This hub joins a scrubbing roller of a pool robot to the toothed track that drives it. We need 4,000 a year. Measure outward from the end of the roller's hexagonal tube, which is 34 mm across flats inside. A Ø100 foam sleeve on the tube ends at -16.2 and must not creep outward. The track is 25.4 wide, from 2.8 to 28.2; it has a 10 mm pitch, 20 pitches to a turn, and cogs 2.1 wide at the root and 2.2 high, and its cord line runs 1.1 outside the hub's rim. A Ø12 x 8 bushing for the fixed Ø10 axle sits from 27 to 35. A separate Ø72 end flange seats at 34.8, with a Ø52.8 spigot 3 deep. Peak track pull is 224 N, in chlorinated water up to 35 °C.

Everything turns wet on a plain axle, so I want a plastic that hardly swells and moulds to close teeth: acetal, injection moulded. The mould parts at a guide flange, Ø71 and 2.5 thick, which stops 0.3 short of the track's edge; all else but the bushing's seat tapers away from it on both sides. Inboard, a 22 mm hexagonal spigot drives the tube, and a hollow Ø69 neck reaches to the foam and holds it.

Outboard, the toothed ring has 40 grooves, 2.4 wide and 2.5 deep. That is twice as many as the cogs need, so the track can be laid on in steps of 9°. If one tooth took the whole 224 N, its 2.4 x 25.4 mm would see 3.7 MPa in shear. The ring is cored out and five thin ribs tie it to the bushing's boss, which keeps the walls even. The ring's open end takes the flange's spigot.

CAD program (FreeCAD, mm):

```python
"""Front track hub. Z points outward from the robot's middle; the tube's end, from which the brief measures, lies at z = 207.2."""

import FreeCAD as App
import Part
from FreeCAD import Vector
from math import cos, degrees, pi, radians, sin, sqrt, tan

draft = 0.6
slope = tan(radians(draft))
axle_d = 10
brush_to = 191
tube_bore_af = 34
tube_to = 207.2
neck_d, guide_d, guide_to = 69, 71, 209.7  # the guide flange stands clear of the track's edge
outer_flange_from = 242
hub_wall, spigot_length, tooth_ring_d = 2.5, 22, 52.2
bushing_d, bushing_length, bushing_to = 12, 8, 242.2
pitch = 10
hub_teeth = 20
track_from, track_width = 210, 25.4
track_inside = 1.1
cog_root = 2.1
groove_depth = 2.5
track_middle = track_from + track_width / 2
hub_r = hub_teeth * pitch / (2 * pi)


def polar(r, angle):
    return r * cos(radians(angle)), r * sin(radians(angle))


def hexagon(af, r, z):
    """A hexagonal wire at height z, af across flats, with corners of radius r."""
    arcs = []
    for k in range(6):
        centre = Vector(*polar((af - 2 * r) / sqrt(3), 60 * k), z)
        arcs.append([centre + Vector(*polar(r, 60 * k + turn), 0) for turn in (-30, 0, 30)])
    edges = []
    for arc, following in zip(arcs, arcs[1:] + arcs[:1]):
        edges.append(Part.Arc(*arc).toShape())
        edges.append(Part.LineSegment(arc[2], following[0]).toShape())
    return Part.Wire(edges)


def pull(af, r, z0, z1):
    """Extrudes a hexagon from height z0 to z1 with draft: it narrows toward z1."""
    inset = slope * abs(z1 - z0)
    return Part.makeLoft([hexagon(af, r, z0), hexagon(af - 2 * inset, r - inset, z1)], True, True)


def peg(d, z0, z1):
    """A drafted boss or cored hole that is d across at z1 and wider at z0."""
    height = abs(z1 - z0)
    return Part.makeCone(d / 2 + slope * height, d / 2, height, Vector(0, 0, z0), Vector(0, 0, z1 - z0))


def rib(r0, r1, z0, z1, t):
    """A drafted rib from r0 to r1 along X, rooted at z0, t thick at its free edge z1."""
    root = t / 2 + slope * abs(z1 - z0)
    points = [Vector(r0, -root, z0), Vector(r0, root, z0), Vector(r0, t / 2, z1), Vector(r0, -t / 2, z1)]
    return Part.Face(Part.makePolygon(points + points[:1])).extrude(Vector(r1 - r0, 0, 0))


def spokes(count, r0, r1, z0, z1, t, start=0):
    spoke = rib(r0, r1, z0, z1, t)
    return [spoke.rotated(Vector(0, 0, 0), Vector(0, 0, 1), start + 360 * k / count) for k in range(count)]


def toothed(pitch_r, grooves, width, z, grow=0):
    """A pulley's outline at height z, with a groove on +X; width is the groove's at the tips."""
    tip, corners = pitch_r - track_inside + grow, []
    for k in range(grooves):
        for r, half in (
            (tip, -width / 2 + grow),
            (tip - groove_depth, 0.4 - width / 2 + grow),
            (tip - groove_depth, width / 2 - 0.4 - grow),
            (tip, width / 2 - grow),
        ):
            corners.append(Vector(*polar(r, 360 * k / grooves + degrees(half / r)), z))
    return Part.makePolygon(corners + corners[:1])


def teeth(pitch_r, grooves, width, z0, z1):
    """They are drafted, and true to size under the middle of the track."""
    return Part.makeLoft([toothed(pitch_r, grooves, width, z, slope * (track_middle - z)) for z in (z0, z1)], True, True)


grooves = 2 * hub_teeth
width = cog_root + 0.3

tooth_ring = teeth(hub_r, grooves, width, guide_to, outer_flange_from)
tooth_ring = tooth_ring.cut(peg(tooth_ring_d, outer_flange_from, guide_to))

guide = Part.makeCylinder(guide_d / 2, guide_to - tube_to, Vector(0, 0, tube_to))
guide = guide.makeFillet(0.8, [e for e in guide.Edges if isinstance(e.Curve, Part.Circle)])

neck = peg(neck_d - 0.2, tube_to, brush_to)
neck = neck.cut(peg(neck_d - 2 * hub_wall, brush_to, tube_to))

spigot = pull(tube_bore_af + 0.06, 1.5, tube_to, tube_to - spigot_length)
spigot = spigot.cut(pull(tube_bore_af - 4, 1.5, tube_to - spigot_length, tube_to))

boss = peg(bushing_d + 2 * hub_wall, guide_to, bushing_to)
ribs = spokes(5, bushing_d / 2 + 1, tooth_ring_d / 2 + 0.9, guide_to, outer_flange_from - 8, 1.2, 9)

hub = guide.multiFuse([tooth_ring, neck, spigot, boss] + ribs)
hub = hub.cut(peg(axle_d + 0.6, bushing_to, tube_to - 1))
hub = hub.cut(Part.makeCylinder((bushing_d - 0.08) / 2, bushing_length, Vector(0, 0, bushing_to - bushing_length)))

result = hub.removeSplitter()
Part.show(result)
```
